Glass tubes must not stand on a bare plastic floor in our centrifuge. Design the pad between them.

The datum is the lowest point of the floor. The cavity starts as a bowl of 4.5 mm radius, then widens as a cone to 15.8 mm across at 25.7 mm up. The tube's tip is round, 3.5 mm in radius, and its cone grows to 17 mm across at 34 mm above the tip. The tip has to stand 3.7 mm above the datum.

In a spin the tube presses straight down with 250 N. The pad lies loose and should tip out for washing. It sees detergent, 70% ethanol and 121 °C steam. We use 20,000 a year.

A flat pad would load the glass at one point, so this is a cup that fits the tip inside and the cavity outside. EPDM stands steam and ethanol, and the cup is compression moulded with the parting at its rim.

The cup ends 6.7 mm above the floor's lowest point and holds the lowest 3 mm of the tube. Below the rounded edge the seat is 6.8 mm across, so 250 N gives 250 / 36 = 6.9 MPa. That calls for a hard grade, 85 Shore A. The rubber has little room to flow, because the cavity backs it all round.

Under the tip it is 3.7 mm thick, which sets the tube's height. The rim is about 1.4 mm wide, with both edges rounded to 0.4 mm. Nothing hooks into the cavity, so the cup tips out.

The model, in CadQuery:

```python
"""Cushion. Rubber cup, 85 Shore A, that lies in the tip of the plastic sleeve and beds the tube; the origin is the sleeve's outer tip, 1.8 mm below the lowest point of its floor"""

from math import acos, atan2, cos, hypot, radians, sin
import cadquery as cq

TUBE_D = 17
TUBE_PROUD = 13
TUBE_LENGTH = 120  # as the standard 15 ml tube
TUBE_CONE = 34
TUBE_TIP_R = 3.5
SLEEVE_TIP_R = 6.3
SLEEVE_LENGTH = 112.5
WAIST_D, WAIST_HEIGHT = 15.8, 22  # the standard 15 ml tube, 16.9 under its thread, has drafted to 15.4 where its cone begins
FLOOR = 1.8
CUSHION_TOP, CUSHION_R = 8.5, 0.4
TUBE_TOP = SLEEVE_LENGTH + TUBE_PROUD
SEAT_Z = TUBE_TOP - TUBE_LENGTH


def tip_points(tip_r, top_r, top_z, base=0):
    """A round tip and the cone that is tangent to it: the pole, a point on the arc, the tangent point, the cone's top."""
    centre = base + tip_r
    slope = atan2(top_z - centre, top_r) - acos(tip_r / hypot(top_r, top_z - centre))
    arc = [(tip_r * cos(a), centre + tip_r * sin(a)) for a in ((slope - radians(90)) / 2, slope)]
    return [(0, base), *arc, (top_r, top_z)]


TUBE_TIP = tip_points(TUBE_TIP_R, TUBE_D / 2, TUBE_CONE)
SLEEVE_ROOM = tip_points(SLEEVE_TIP_R - FLOOR, WAIST_D / 2, SEAT_Z + WAIST_HEIGHT, FLOOR)


def revolve_tip(tip, base=0):
    pole, middle, tangent, top = tip
    return (
        cq.Workplane("XZ", origin=(0, 0, base))
        .moveTo(*pole)
        .threePointArc(middle, tangent)
        .lineTo(*top)
        .lineTo(0, top[1])
        .close()
        .revolve(360, (0, 0, 0), (0, 1, 0))
    )


cushion = (
    revolve_tip(SLEEVE_ROOM)
    .copyWorkplane(cq.Workplane("XY", origin=(0, 0, CUSHION_TOP)))
    .split(keepBottom=True)
    .cut(revolve_tip(TUBE_TIP, SEAT_Z))
    .faces(">Z")
    .edges()
    .fillet(CUSHION_R)
)

result = cushion
```
